- Small bevel gear that bends a robot's wrist. A second shaft runs through it at another speed.
- Datum: the point where its axis crosses the crown gear's axis, at 90°. Distances run backward from there, in mm.
- Crown gear: 50 teeth, module 2, ratio 50 to 16. Straight stub teeth of 20°, with an addendum of 0.8 module before a profile shift of −0.3; the pinion's shift is +0.3.
- Two angular-contact bearings, 20 × 47 × 14, back to back, at 54.5–82.5.
- Driving spur wheel, bore 20, pressed on at 82.5–96.5, with a 2 × 2 × 8 key.
- Inner shaft of 10 mm, in needle bearings with 14 × 10 drawn cups, one at each end of the passage. Its thrust washers bear on this part's ends, at 36.2 and 96.5.
- Peak torque 32 Nm, in both directions; runs in oil.
- Required: 400 a year.

Gear and hollow shaft are one piece, because there is no room for a joint between a 20 mm journal and a 14 mm needle seat. It is turned from 16MnCr5, the 16 bevel teeth are milled, and it is case-hardened. Journal and needle seats are ground afterwards.

At the middle of the 14 mm face the pitch radius is 13.9 mm, so 32 Nm gives 2.3 kN. With a mean module of 1.73 and a form factor of 0.32 the tooth root sees about 300 MPa, which a hardened case bears.

A 28 mm collar behind the teeth backs the bearings. Between the needle seats the bore narrows to 12.6 mm, so each cup has a shoulder.

The pressed wheel squeezes the rear seat. That seat is ground 0.02 mm wider than the front one, to keep the needles free. Under the key 1.8 mm of wall remains, the thinnest place.

The part in FreeCAD (millimetres):

```python
"""Bend pinion. Its axis is z: z = 0 is the rear end, and the crown gear's axis crosses at z = 96.5."""

import math
import FreeCAD as App
import Part
from FreeCAD import Vector

RING_PRESS, CUP_PRESS = 0.012, 0.025  # of a bearing on an m5 journal, and of a needle bearing's drawn cup in its ground bore
BACKLASH, PRESSURE_ANGLE = 0.01, 20  # the bevel teeth are thinned a little for play, and shims set the rest; the angle is in degrees
BEARING_BORE = 20
NEEDLE_OUTSIDE, NEEDLE_WIDTH = 14, 10
KEY_WIDTH, KEY_LENGTH, KEY_DEPTH = 2, 8, 1.2
MODULE, TEETH, MATE, APEX, WIDTH, SHIFT = 2, 16, 50, 96.5, 14, 0.3
BEVEL_ADDENDUM, BEVEL_DEDENDUM = 0.8, 1  # stub teeth
NEEDLE_SEAT, SEAT_CLOSURE = NEEDLE_OUTSIDE - CUP_PRESS, 0.02  # the rear seat is ground wider by what the pressed bend wheel closes it
EDGE = 0.5

# (diameter, length) of each step, from z = 0 upward
SHANK_OUTER = [(BEARING_BORE + RING_PRESS, 42), (28, 3.9)]
SHANK_INNER = [(NEEDLE_SEAT + SEAT_CLOSURE, NEEDLE_WIDTH), (12.6, 40.3), (NEEDLE_SEAT, NEEDLE_WIDTH)]

CONE_ANGLE = math.atan2(TEETH, MATE)
CONE_LENGTH = MODULE * math.hypot(TEETH, MATE) / 2


def contour(steps, edge, inside=False):
    """(radius, z) along the steps of a turned piece, with its open edges chamfered."""
    sign, z, points = -1 if inside else 1, 0, []
    for k, (diameter, length) in enumerate(steps):
        breaks = []
        for other in (k - 1, k + 1):
            drop = sign * (diameter - steps[other][0]) / 2 if 0 <= other < len(steps) else 2 * edge
            breaks.append(min(edge, drop / 2) if drop >= 0.4 else 0)
        r = diameter / 2
        points += [(r - sign * breaks[0], z), (r, z + breaks[0]), (r, z + length - breaks[1]), (r - sign * breaks[1], z + length)]
        z += length
    return list(dict.fromkeys((round(r, 4), round(z, 4)) for r, z in points))


def turned(outside, inside):
    points = [Vector(r, 0, z) for r, z in [*outside, *inside[::-1]]]
    face = Part.Face(Part.makePolygon(points + points[:1]))
    return face.revolve(Vector(0, 0, 0), Vector(0, 0, 1), 360)


def flank(teeth):
    """(radius, half the tooth's angle) along an involute flank, from root to tip."""
    pitch, pressure = MODULE * teeth / 2, math.radians(PRESSURE_ANGLE)
    base, root, tip = pitch * math.cos(pressure), pitch - MODULE * (BEVEL_DEDENDUM - SHIFT), pitch + MODULE * (1 + SHIFT)

    def involute(radius):
        angle = math.acos(min(base / radius, 1))
        return math.tan(angle) - angle

    half = (math.pi * MODULE / 2 + 2 * SHIFT * MODULE * math.tan(pressure) - BACKLASH) / 2 / pitch + involute(pitch)
    radii = [root, base, (base + tip) / 2, tip]
    return [(radius, half - involute(radius)) for radius in radii]


def on_cone(height, across=0.0, share=1.0):
    """A point of a bevel gear: over its pitch cone, across a gap, and at a share of the way from the apex to the heel."""
    heel = Vector(
        CONE_LENGTH * math.sin(CONE_ANGLE) + height * math.cos(CONE_ANGLE),
        across,
        height * math.sin(CONE_ANGLE) - CONE_LENGTH * math.cos(CONE_ANGLE),
    )
    return Vector(0, 0, APEX) + heel * share


def bevel_gap():
    """(height over the pitch cone, half the width) of a gap at the heel, after Tredgold."""
    teeth = TEETH / math.cos(CONE_ANGLE)
    return [
        (r * math.cos(math.pi / teeth - half) - MODULE * teeth / 2, r * math.sin(math.pi / teeth - half) + BACKLASH / 4)
        for r, half in flank(teeth)
    ]


def bevel_profiles():
    """The turned blank of a bevel gear: its hub, the heel and the tip cone."""
    tip = MODULE * (BEVEL_ADDENDUM + SHIFT)
    inside = contour(SHANK_INNER, EDGE, inside=True)
    back = round(sum(length for _, length in SHANK_OUTER), 4)
    face = inside[-1][1]
    heel = on_cone(tip)
    heel_z = round(heel.z, 2)
    nose = on_cone(tip, 0, (APEX - face) / (APEX - heel_z))
    outside = [
        *contour(SHANK_OUTER, EDGE)[:-2],
        (SHANK_OUTER[-1][0] / 2, back),
        (round(heel.x, 2), heel_z),
        (round(nose.x, 2), face),
    ]
    return outside, inside


def bevel_gaps():
    """The gaps of a straight bevel gear; every line of their flanks runs to the apex."""
    side, rims = bevel_gap(), []
    for share in (0.88 - WIDTH / CONE_LENGTH, 1.12):
        left, right = ([on_cone(h, way * w, share) for h, w in side] for way in (-1, 1))
        over = [on_cone(side[-1][0] + 1, way * (side[-1][1] + 0.5), share) for way in (-1, 1)]
        curves = [
            Part.LineSegment(left[0], left[1]),
            Part.Arc(left[1], left[2], left[3]),
            Part.LineSegment(left[3], over[0]),
            Part.LineSegment(over[0], over[1]),
            Part.LineSegment(over[1], right[3]),
            Part.Arc(right[3], right[2], right[1]),
            Part.LineSegment(right[1], right[0]),
            Part.LineSegment(right[0], left[0]),
        ]
        rims.append(Part.Wire([c.toShape() for c in curves]))
    gap = Part.makeLoft(rims, True, True)
    return [gap.rotated(Vector(0, 0, 0), Vector(0, 0, 1), (k + 0.5) * 360 / TEETH) for k in range(TEETH)]


def keyseats(seats):
    """Pockets for keys on the +x side of a shaft, each at (diameter, z)."""
    pockets = []
    r, half = KEY_WIDTH / 2, (KEY_LENGTH - KEY_WIDTH) / 2
    for d, z in seats:
        x = d / 2 - KEY_DEPTH
        a, b = Vector(x, -r, z - half), Vector(x, -r, z + half)
        c, e = Vector(x, r, z + half), Vector(x, r, z - half)
        curves = [
            Part.LineSegment(a, b),
            Part.Arc(b, Vector(x, 0, z + half + r), c),
            Part.LineSegment(c, e),
            Part.Arc(e, Vector(x, 0, z - half - r), a),
        ]
        slot = Part.Face(Part.Wire([s.toShape() for s in curves]))
        pockets.append(slot.extrude(Vector(KEY_DEPTH + 0.5, 0, 0)))
    return pockets


BEND_PINION_KEYS = [(20, 7)]

part = turned(*bevel_profiles())
part = part.cut(keyseats(BEND_PINION_KEYS))
part = part.cut(bevel_gaps())

result = part.removeSplitter()
Part.show(result)
```
